Inside a drum motor, with the drum's 105 mm bore turning round it, a standing casing must hold the stator and tie the two motor flanges together. Measured from its front end, the aluminium front flange's spigot (89.09 mm) lies from 0 to 20 mm, the steel stator core (90.09 mm) from 46 to 126 mm with a notch 3.3 mm wide at 7.5 degrees, and the aluminium rear flange's spigot (90.09 mm) from 158 to 178 mm; both spigots have M5 threads at 45, 135, 225 and 315 degrees, at 10 and 168 mm, for countersunk screws with 11.2 mm heads. It carries 127 Nm of bending and 63 Nm of torque, must let oil reach the winding heads, which stand 22 mm out of the core, and must hold the core, which sees 3.7 Nm, with the winding at up to 130 °C; light weight counts, and 1,500 a year are wanted.

Three seats in line decide how true the rotor's air gap is, so the casing is one tube, 100 mm outside and 178 mm long, that can be bored from the rear in one clamping. The bore is 90 mm down to a step at 46 mm, which stops the core, and 89 mm beyond it.

All three neighbours are shrunk in by 0.09 mm. That stretches the wall to at most 69,000 x 0.09 / 90 = 69 MPa, a quarter of the yield of 6061-T6. Belt bending adds about 4 MPa.

Aluminium outgrows the steel core, and the grip is gone after 0.09 / (90 x 0.000012) = 83 K. Two 3 mm holes therefore take pins: one enters the core's notch against turning, the other stands 0.5 mm behind the core against sliding.

The screw heads sink 0.4 mm below the surface, clear of the drum. Four 8 mm holes over the winding heads let the oil through. Steel would weigh 1.4 kg more.

The model, in build123d:

```python
"""Stator casing."""

import math
from build123d import *

HOUSING_IN = 36
SUN_BEARING = (15, 32, 9)
CELL = 13
PIN_OUT = 4
DRIVE_D = 100
FIXED_CARRIER_L = 25
GEAR_COVER_WEB = 3
CARRIER_L = 21
STATOR_D = 90
STACK = 80
SLOTS = 24
HEAD_L = 22
LOCK_PIN_D = 3
SPIGOT_L = 20
FRONT_SPIGOT_D = 89
FRONT_COLLAR = 21
CASING_SCREWS, SCREW_FLUSH = 4, 0.4
OIL_HOLE_D = 8  # lets the oil reach the winding heads
FIXED_CARRIER_AT = HOUSING_IN + 5
STAGE_2_AT = FIXED_CARRIER_AT + FIXED_CARRIER_L
GEAR_COVER_AT = STAGE_2_AT + CELL
SUN_BEARING_AT = GEAR_COVER_AT + GEAR_COVER_WEB
CARRIER_AT = SUN_BEARING_AT + SUN_BEARING[2]
STAGE_1_AT = CARRIER_AT + CARRIER_L
FRONT_AT = STAGE_1_AT + CELL + PIN_OUT + 2
CASING_AT = FRONT_AT + FRONT_COLLAR
STACK_AT = CASING_AT + SPIGOT_L + 4 + HEAD_L
REAR_AT = STACK_AT + STACK + HEAD_L + 10


class R(float):
    """A corner that is rounded; a plain number is a chamfer."""


def section(points):
    """Half section of a round piece, from corners (diameter, z) or (diameter, z, chamfer)."""
    with BuildSketch() as half:
        Polygon(*[(p[0] / 2, p[1]) for p in points], align=None)
        for d, z, size in [p for p in points if len(p) == 3]:
            (fillet if isinstance(size, R) else chamfer)(half.vertices().sort_by_distance((d / 2, z))[0], size)
    return Plane.XZ * half.face()


def polar(r, angle):
    return r * math.cos(math.radians(angle)), r * math.sin(math.radians(angle))


def spaced(count, first=0):
    return [first + 360 * i / count for i in range(count)]


def facing(angle, r, z):
    """The plane on a piece's side, at radius r, that looks outward."""
    return Plane((*polar(r, angle), z), x_dir=(0, 0, 1), z_dir=(*polar(1, angle), 0))


CASING_ANGLES = spaced(CASING_SCREWS, 45)
OIL_ANGLES = spaced(2, 90)
CASING_L, CASING_STEP = REAR_AT + SPIGOT_L - CASING_AT, STACK_AT - CASING_AT
CASING = [(FRONT_SPIGOT_D, 0, 0.3), (DRIVE_D, 0, 0.3), (DRIVE_D, CASING_L, 0.3), (STATOR_D, CASING_L, 0.5), (STATOR_D, CASING_STEP), (FRONT_SPIGOT_D, CASING_STEP)]
CASING_HOLES = [(a, z) for z in (SPIGOT_L / 2, CASING_L - SPIGOT_L / 2) for a in CASING_ANGLES]
CASING_OIL = [(a, z) for z in (CASING_STEP - HEAD_L / 2, CASING_STEP + STACK + HEAD_L / 2) for a in OIL_ANGLES]
CASING_SINK = 11.2 + 2 * SCREW_FLUSH
LOCK_ANGLE = 180 / SLOTS
LOCK_PINS = [(LOCK_ANGLE, CASING_STEP + STACK - 10), (LOCK_ANGLE + 180, CASING_STEP + STACK + LOCK_PIN_D / 2 + 0.5)]

with BuildPart() as casing:
    revolve(section(CASING), Axis.Z)
    with Locations(*[facing(a, DRIVE_D / 2, z) for a, z in CASING_HOLES]):
        CounterSinkHole(5.5 / 2, CASING_SINK / 2, 8, 90)
    with Locations(*[facing(a, DRIVE_D / 2, z) for a, z in CASING_OIL]):
        Hole(OIL_HOLE_D / 2, 8)
    with Locations(*[facing(a, DRIVE_D / 2, z) for a, z in LOCK_PINS]):
        Hole(LOCK_PIN_D / 2, 8)

result = casing.part
```
